A pump's lead screw is gripped by two half nuts, drawn together by one spring that lies behind the screw. You have the front one, so it must reach back over its partner. Measure from the screw's axis, y to the rear and z up, in mm.

The pocket is 16 wide along the screw and runs from y = −18.5 to 44.5, z = −11 to 13; its ends are full rounds. Allow about 0.08 play in width. The partner starts at y = 0; its body reaches y = 23 and z = 9.35, with its upper front edge rounded to 3.5, and its tail runs on below z = −6. The spring, 10 outside on z = 0, starts at y = 7 and must be 23 long when shut, giving 25 N, or 30 N open. An 8.5 eccentric behind it, at z = −5.7 to 0, has its front edge at y = 35.25 when shut and must push this half forward 1.8.

The screw is stainless, 3/8-24 Acme, thread 0.57 deep, and loads this half with up to 208 N each way. Grease is present. 400 yearly.

The spring and the eccentric both act behind the screw, so this half is a hook: thread in front, a bridge over the partner, and a leg down to the spring's far end. It is milled from phosphor bronze after the thread has been tapped whole. Its thread must run in step with the partner's: left to chance, they can be half a pitch, 0.53 mm, apart, which the play of 0.08 mm can't make up, and one half would not close. So tap both blanks on a synchronised spindle with one setting of the tap, started each time at the same spindle angle and height, from the same finished side face and the same way up, and pair only halves from that setting.

The bridge's underside at z = 9.5 clears the partner by 0.15 mm, and its top at 12.85 clears the pocket by as much. That leaves it 3.35 mm thick. The spring's 30 N acts 11.2 mm below its middle and bends it with 30 × 11.2/29.8 = 11 MPa. A 3.2 mm radius fills each inner corner.

The leg's front face at y = 30 sets the spring's length. Its rear face, at 35.05, stands 0.2 mm clear of the eccentric when shut, so the eccentric can't hold the nut open. The square front end at y = −8.5 still lies in the pocket's straight part when open.

The thread's ends are relieved, because a full half circle would need more than 2 mm to clear the screw. Width is 15.92 ± 0.03 mm. The top, the bottom, the bridge's underside and the leg's rear face are held to ±0.05 mm from the thread's axis, because general tolerances of ±0.2 to 0.3 mm could use up their gaps of 0.15 and 0.2 mm.

The model, in build123d:

```python
"""Front half nut."""

from build123d import *

SCREW_D = 9.525
KNOB_Y = 38.5
NUT_ROOM_W = 16
NUT_ROOM_Z = (-11, 13)
NUT_PLAY, NUT_FLOAT, NUT_R = 0.08, 0.15, 3.2  # along the screw; up and down; inside corners
NUT_W, NUT_LOW, NUT_HIGH = NUT_ROOM_W - NUT_PLAY, NUT_ROOM_Z[0] + NUT_FLOAT, NUT_ROOM_Z[1] - NUT_FLOAT
NUT_FRONT = -8.5
HOOK_Y = 30
BRIDGE_Z, TAIL_Z, NUT_GAP = 9.5, -6, 0.3  # the front half reaches back over the rear one, whose tail runs on under it
NUT_RELIEF_D = 10.4
NUT_RELIEF_Y = 1.7
CAM_D = 8.5
CAM_THROW = 1
CAM_IDLE = 0.2
HOOK_END = KNOB_Y + CAM_THROW - CAM_D / 2 - CAM_IDLE


def outline(corners, plane=Plane.XY):
    """A face through corners (u, v) or (u, v, radius)."""
    with BuildSketch() as sketch:
        Polygon(*[c[:2] for c in corners], align=None)
        for u, v, r in (c for c in corners if len(c) == 3):
            fillet(sketch.vertices().sort_by_distance((u, v, 0))[0], r)
    return plane * sketch.sketch


def front_half_nut_outline():
    """The front half, its bridge, and the hook that spring and cam push on, in y and z."""
    hook = TAIL_Z + NUT_GAP
    return [(NUT_FRONT, NUT_LOW, 1), (0, NUT_LOW), (0, BRIDGE_Z, NUT_R), (HOOK_Y, BRIDGE_Z, NUT_R), (HOOK_Y, hook, 0.5), (HOOK_END, hook, 0.5),
            (HOOK_END, NUT_HIGH, 1), (NUT_FRONT, NUT_HIGH, 1)]


def nut_relief(side):
    """It takes the thread's horns off the half on that side, so that a short lift frees the screw."""
    with BuildSketch(Plane.YZ) as relief:
        with Locations((-side * NUT_RELIEF_Y, 0)):
            Circle(NUT_RELIEF_D / 2)
    return relief.sketch


corners = front_half_nut_outline()
side = -1

with BuildPart() as nut:
    extrude(outline(corners, Plane.YZ), NUT_W / 2, both=True)
    Cylinder(SCREW_D / 2, NUT_ROOM_W, rotation=(0, 90, 0), mode=Mode.SUBTRACT)
    extrude(nut_relief(side), NUT_ROOM_W, both=True, mode=Mode.SUBTRACT)

result = nut.part
```
